This bracket closes the rear of an 80 mm square servo motor and carries the bearing that fixes the shaft lengthwise. Measure from the shaft axis and the frame's rear end face; depth rearward, angles from x towards y, anticlockwise seen from the front.

- Frame bore 74 mm; the joint must seal to IP55.
- Bearing 12 × 37 × 12, front face at depth 0: 270 N radial, 240 N thrust rearward.
- A clamp plate, 60 across, holds its outer ring from the front. It has M3 threads at radius 24, at 30°, 150° and 270°, and notches 3.5 wide, down to radius 27.85, at the same angles.
- M4 tie screws at (35.5, 21.5) and M3 cover screws at (21.5, 35.5), both repeated each quarter turn. Their seat is at depth 10.5.
- A sensor housing fixes from behind with M3 at radius 24, at 90°, 210° and 330°, on feet 6.2 across that stand at depth 10.5. Its collar, 28.9 across, enters from depth 14.5 to 12.3.
- Power leads circle at radius 32.8; one ends in an M3 earth terminal.
- M6 heads, 10 across, pass the corners at (±31.8, ±31.8).

Yearly need: 30,000.

Hub, bosses, lugs and a hollow for the leads in one piece suit a die casting in A380 at 30,000 a year. Faces that must be true carry 0.5 mm of stock and are turned.

The bearing seat is 37.02 mm, so the ring slides in. It is 11.85 mm deep, from a mouth 0.15 behind the ring's face: the ring stands proud and the plate grips it, not the hub. A shoulder 2.3 mm thick takes the thrust. It reaches depth 14.3 in a boss behind the bracket, 0.2 short of the sensor plate, and its 29 mm opening centres the collar.

Three lugs, turned to radius 28, centre and clock the clamp plate. Its screws pass from behind through 3.4 mm holes.

The web is 3.2 mm thick. The hollow between hub and spigot takes the leads, and a boss tied to the wall takes the earth screw. The spigot has a groove for a 1 mm O-ring. Cover-screw holes are cored ahead of their threads.

The part in build123d (millimetres):

```python
"""Rear bracket. z = 0 is the frame's rear end face and +z points forward, so depth is -z. The retainer is the clamp plate."""

import math
from functools import cache
from build123d import *

SIZE = 80  # square flange and body
FLAT = 52  # between two corner recesses
RECESS_R = 6  # takes the head of an M6 cap screw
EDGE_R = 1
REAR_L = 10.5
SCREW_FAR, SCREW_NEAR = 35.5, 21.5  # a tie screw on one side of each recess, a cover screw on the other
DRAFT = 1
CORE_DRAFT = 3
CAST_R = 0.8
STOCK = 0.5  # on cast faces that are machined
LEAD = 0.3  # lead-in chamfers
SPIGOT_PLAY = 0.04
SEAT_PLAY = 0.02  # outer rings slide in their bores
CLEAR = {2: 2.4, 2.5: 2.9, 3: 3.4, 4: 4.5}
REAR_BORE = 74  # the frame's bore, which takes the spigot
SPIGOT_L, SPIGOT_WALL = 2.6, 2.4
GROOVE_W = 1.4
GROOVE_DEEP = 0.8
REAR_BEARING = (12, 37, 12, 20, 8)  # 6301: bore, outside, width, inner ring, ball; it takes the thrust
REAR_HUB_D, REAR_WEB = 43, 3.2
REAR_BOSS_H, REAR_OPENING = 3.8, 29
REAR_BOSS_D, COVER_CORE_L = 7.4, 5.3
HUB_SUNK = 0.15  # the retainer still grips a ring that is 0.12 under width; its screws take 0.5 Nm
INNER_SCREW_R = 24
RETAINER_AT, HOUSING_AT = 30, 90  # three screws each, from these angles
HOUSING_BOSS_Z = -3
EARTH_R, EARTH_Z = 29.5, -4.6
NEST_R = 28
LUG_W, LUG_R, LUG_H = 3, 31, 2.2
ROOT = 0.4  # fills the corners at the bearings' shoulders
UP = (Align.CENTER, Align.CENTER, Align.MIN)
DOWN = (Align.CENTER, Align.CENTER, Align.MAX)


def tan(angle):
    return math.tan(math.radians(angle))


def polar(radius, angle):
    return radius * math.cos(math.radians(angle)), radius * math.sin(math.radians(angle))


def three(radius, first):
    return [polar(radius, first + 120 * k) for k in range(3)]


def four(x, y):
    return [(x, y), (-y, x), (-x, -y), (y, -x)]


TIE_SCREWS = four(SCREW_FAR, SCREW_NEAR)
COVER_SCREWS = four(SCREW_NEAR, SCREW_FAR)
RETAINER_SCREWS = three(INNER_SCREW_R, RETAINER_AT)
HOUSING_SCREWS = three(INNER_SCREW_R, HOUSING_AT)
RECESS = [(FLAT / 2, FLAT / 2, RECESS_R)]


def section(*points):
    """Half of a round piece's section, from (radius, z) points; a third number rounds that corner."""
    with BuildSketch(Plane.XZ) as sketch:
        with BuildLine():
            Polyline(*[p[:2] for p in points], close=True)
        make_face()
        for r, z, radius in (p for p in points if len(p) == 3):
            fillet(sketch.vertices().sort_by_distance((r, z, 0))[0], radius)
    return sketch.sketch


def notched(half, corners, inset=0, edge=EDGE_R):
    """A square with the same rounded notches (x, y, radius) in each of its corners."""
    with BuildSketch() as sketch:
        Rectangle(2 * (half - inset), 2 * (half - inset))
        for x, y, radius in corners:
            with GridLocations(2 * x + half, 2 * y + half, 2, 2):
                RectangleRounded(half + 2 * inset, half + 2 * inset, radius + inset, mode=Mode.SUBTRACT)
        ring = sketch.wires()[0].order_edges()
        sharp = [a @ 1 for a, b in zip(ring, [*ring[1:], ring[0]]) if (a % 1).get_angle(b % 0) > 5]
        fillet([v for v in sketch.vertices() if any((Vector(v) - p).length < 1e-4 for p in sharp)], edge)
    return sketch.sketch


def spigot_groove(bore, z, way):
    """What the lathe takes off a bracket round its spigot, which runs from z along way."""
    r, end = (bore - SPIGOT_PLAY) / 2, z + way * SPIGOT_L
    root, land = bore / 2 - GROOVE_DEEP, z + way * GROOVE_W
    return section((SIZE, z), (root, z), (root, land), (r, land), (r, end - way * LEAD), (r - LEAD, end), (r - 4, end), (r - 4, end + way), (SIZE, end + way))


@cache
def rear_casting():
    spigot_end, floor, back = SPIGOT_L + STOCK, REAR_WEB - REAR_L, -REAR_L - STOCK
    wall_r, hub_r, seat_r = REAR_BORE / 2 - SPIGOT_WALL, REAR_HUB_D / 2, REAR_BEARING[1] / 2 - STOCK
    boss_end, seat, lean = -REAR_L - REAR_BOSS_H - STOCK, STOCK - REAR_BEARING[2], tan(CORE_DRAFT)
    with BuildPart() as casting:
        extrude(Plane.XY.offset(STOCK) * notched(SIZE / 2, RECESS), amount=back - STOCK, taper=DRAFT)
        revolve(section((hub_r + 3, spigot_end), (REAR_BORE / 2 + STOCK, spigot_end), (REAR_BORE / 2 + STOCK + 0.2, 0), (hub_r + 3, 0)), Axis.Z)
        revolve(section((0, back), (hub_r - STOCK + 0.2, back), (hub_r - STOCK, boss_end), (0, boss_end)), Axis.Z)
        revolve(section((hub_r, STOCK), (hub_r + (STOCK - floor) * lean, floor, CAST_R), (wall_r - (spigot_end - floor) * lean, floor, CAST_R), (wall_r, spigot_end), (hub_r, spigot_end)), Axis.Z, mode=Mode.SUBTRACT)
        for places, top in ((RETAINER_SCREWS, STOCK), (HOUSING_SCREWS, HOUSING_BOSS_Z), ([(EARTH_R, 0)], EARTH_Z)):
            with Locations(*[(x, y, floor) for x, y in places]):
                Cone(REAR_BOSS_D / 2 + (top - floor) * lean, REAR_BOSS_D / 2, top - floor, align=UP)
        with BuildSketch(Plane.XY.offset(LUG_H)):  # the retainer's lugs
            with PolarLocations((INNER_SCREW_R + LUG_R) / 2, 3, RETAINER_AT):
                SlotOverall(LUG_R - INNER_SCREW_R, LUG_W)
        extrude(amount=floor - LUG_H, taper=-CORE_DRAFT)
        with BuildSketch(Plane.XY.offset(floor)):  # ties the earth boss to the wall
            with Locations(((EARTH_R + wall_r) / 2, 0)):
                Rectangle(wall_r - EARTH_R + 1, REAR_BOSS_D - 1)
        extrude(amount=EARTH_Z - floor, taper=CORE_DRAFT)
        revolve(section((0, STOCK), (seat_r + 0.1, STOCK), (seat_r - 0.3, seat, CAST_R), (REAR_OPENING / 2 - STOCK, seat), (REAR_OPENING / 2 - STOCK - 0.2, boss_end), (0, boss_end)), Axis.Z, mode=Mode.SUBTRACT)
        with Locations(*[(x, y, STOCK) for x, y in TIE_SCREWS]):  # cored small, drilled later
            Cone(1.5, 1.9, STOCK - back, align=DOWN, mode=Mode.SUBTRACT)
        with Locations(*[(x, y, STOCK) for x, y in COVER_SCREWS]):  # cored ahead of the threads
            Cone(1.9, 2.2, COVER_CORE_L, align=DOWN, mode=Mode.SUBTRACT)
    return casting.part


seat_r, boss_end, hub_r = (REAR_BEARING[1] + SEAT_PLAY) / 2, -REAR_L - REAR_BOSS_H, REAR_HUB_D / 2 - 2 * STOCK
with BuildPart() as bracket:
    add(rear_casting())
    revolve(spigot_groove(REAR_BORE, 0, 1), Axis.Z, mode=Mode.SUBTRACT)
    revolve(section((0, SPIGOT_L), (NEST_R, SPIGOT_L), (NEST_R, -HUB_SUNK), (seat_r + 0.5, -HUB_SUNK), (seat_r, -HUB_SUNK - 0.5), (seat_r, ROOT - REAR_BEARING[2]), (seat_r - ROOT, -REAR_BEARING[2]),
                    (REAR_OPENING / 2, -REAR_BEARING[2]), (REAR_OPENING / 2, boss_end + LEAD), (REAR_OPENING / 2 + LEAD, boss_end), (hub_r, boss_end), (hub_r, -REAR_L), (SIZE, -REAR_L), (SIZE, boss_end - 1), (0, boss_end - 1)), Axis.Z, mode=Mode.SUBTRACT)
    with Locations(*TIE_SCREWS):
        Hole(CLEAR[4] / 2)
    with Locations(*RETAINER_SCREWS):
        Hole(CLEAR[3] / 2)
    with Locations(*COVER_SCREWS, *HOUSING_SCREWS, (EARTH_R, 0)):
        Hole(3 / 2)  # M3

result = bracket.part
```
